- Carries power from a belt pulley at one end to an exchangeable spur gear at the other, through a room full of oil mist.
- Places along the axis, from the gear's outer face:
  - gear, bore 40 mm: 0 to 60
  - ball bearing 45 x 85 x 19: 60 to 79, held endways in its housing
  - seals for a 52 mm shaft: 80 to 90 and 610 to 620
  - ball bearing 40 x 80 x 18: 632 to 650, free to slide in its housing
  - pulley, bore 32 mm: 690 to 755
- The shaft goes in from the gear's end, with the seals, the second bearing and the pulley already in place.
- 11 kW at 543 rpm: 11,000 / 56.9 = 193 N m. Allow 2.5 times that, 483 N m, for the motor's peak.
- Belt pull about 2.7 kN, an estimate, at the pulley's middle.
- Two shifts a day; 60 a year.

The order of assembly sets the steps: every diameter past the body must pass through what is already there. So 52 mm falls to 40 and then 32 mm toward the pulley. The 52 mm body is ground bright C45 bar. It runs in the seals and gives both bearings a shoulder, and a taper from 48 to 52 mm leads it into the seal lips. Left as bought, the bar is too soft for the seals: it has about 200 HB where their lips want 45 HRC, and spiral marks from its grinding can pump oil past them. So both seal tracks, 80 to 90 and 610 to 620 mm, are induction-hardened to at least 45 HRC and plunge-ground to 52 h11. The hardening comes before the bearing seats are ground, because it can bend the shaft.

Bearing seats are ground for a press fit. Gear and pulley seats are 0.02 mm under size so that both come off by hand, and an M12 thread in each end takes a screw and washer to hold them.

The pulley's key is 56 mm long. At 193 N m it carries 12.1 kN on 46 x 3 mm, or 88 MPa; a 25 mm key would see 269 MPa. The core beside this keyway is 27 mm and takes 125 MPa in torsion at 483 N m. Belt pull bends the circlip groove, 37.5 mm across, with 2.7 kN x 72.5 mm, or 38 MPa.

CAD program (CadQuery, mm):

```python
"""Input shaft."""

import cadquery as cq

TIGHT = 0.015
SLIP = 0.02
RELIEF = (2, 0.3)
INPUT_WALL = (690, 730)
PULLEY_X = 770
PULLEY_WIDTH = 65
PULLEY_BORE = 32
SPEED_X = 80
SPEED_SEAT = 140
LONG_KEY = 56
CLIP_GROOVE, CLIP_THICK = 37.5, 1.75  # DIN 471: groove, thickness
SHAFT_SEAL = (52, 80, 10)


def keyseat(d, middle, width, depth, length):
    """DIN 6885: width, depth in the shaft, and the length used here."""
    return (
        cq.Workplane("YZ", origin=(d / 2 - depth, 0, -SPEED_X))
        .center(0, middle)
        .slot2D(length, width, 90)
        .extrude(depth + 1)
    )


end = PULLEY_X + PULLEY_WIDTH
shoulder = INPUT_WALL[1] - 18
clip_end = INPUT_WALL[1] + CLIP_THICK + 0.1
width, depth = RELIEF

speed_r = (40 - SLIP) / 2
bearing_r = (45 + TIGHT) / 2
seal_r = SHAFT_SEAL[0] / 2
input_r = (40 + TIGHT) / 2
pulley_r = (PULLEY_BORE - SLIP) / 2

# A profile of (radius, z) turned about z. Its z is 80 at the gear's outer face;
# the workplane's origin brings that face to 0.
# Each ground fit has a relief for the wheel where it meets a shoulder.
profile = [
    (0, SPEED_X),
    (speed_r - 1, SPEED_X),
    (speed_r, SPEED_X + 1),
    (speed_r, SPEED_SEAT - width),
    (40 / 2 - depth, SPEED_SEAT - width),
    (40 / 2 - depth, SPEED_SEAT),
    (bearing_r, SPEED_SEAT),
    (bearing_r, SPEED_SEAT + 19 - width),
    (45 / 2 - depth, SPEED_SEAT + 19 - width),
    (45 / 2 - depth, SPEED_SEAT + 19),
    # Seal tracks, 80 to 90 and 610 to 620 from the gear's outer face:
    # induction-hardened to at least 45 HRC, then plunge-ground to 52 h11
    (seal_r, SPEED_SEAT + 19),
    # A taper at the upper end of the round, which leads it into the seal
    (seal_r, shoulder - 6),
    (seal_r - 2, shoulder),
    (40 / 2 - depth, shoulder),
    (40 / 2 - depth, shoulder + width),
    (input_r, shoulder + width),
    # The groove for a circlip that bears on the second bearing's inner ring
    (input_r, INPUT_WALL[1]),
    (CLIP_GROOVE / 2, INPUT_WALL[1]),
    (CLIP_GROOVE / 2, clip_end),
    (input_r, clip_end),
    (input_r, PULLEY_X),
    (PULLEY_BORE / 2 - depth, PULLEY_X),
    (PULLEY_BORE / 2 - depth, PULLEY_X + width),
    (pulley_r, PULLEY_X + width),
    (pulley_r, end - 1),
    (pulley_r - 1, end),
    (0, end),
]

shaft = (
    cq.Workplane("XZ", origin=(0, 0, -SPEED_X))
    .polyline(profile)
    .close()
    .revolve(360, (0, 0, 0), (0, 1, 0))
)

shaft = shaft.cut(keyseat(40, SPEED_X + 25, 12, 5, 36))
shaft = shaft.cut(keyseat(PULLEY_BORE, PULLEY_X + 32, 10, 5, LONG_KEY))

# The tapped holes for the screws of the end washers
shaft = shaft.faces("<Z").workplane().hole(12, 27)
shaft = shaft.faces(">Z").workplane().hole(12, 27)

result = shaft
```
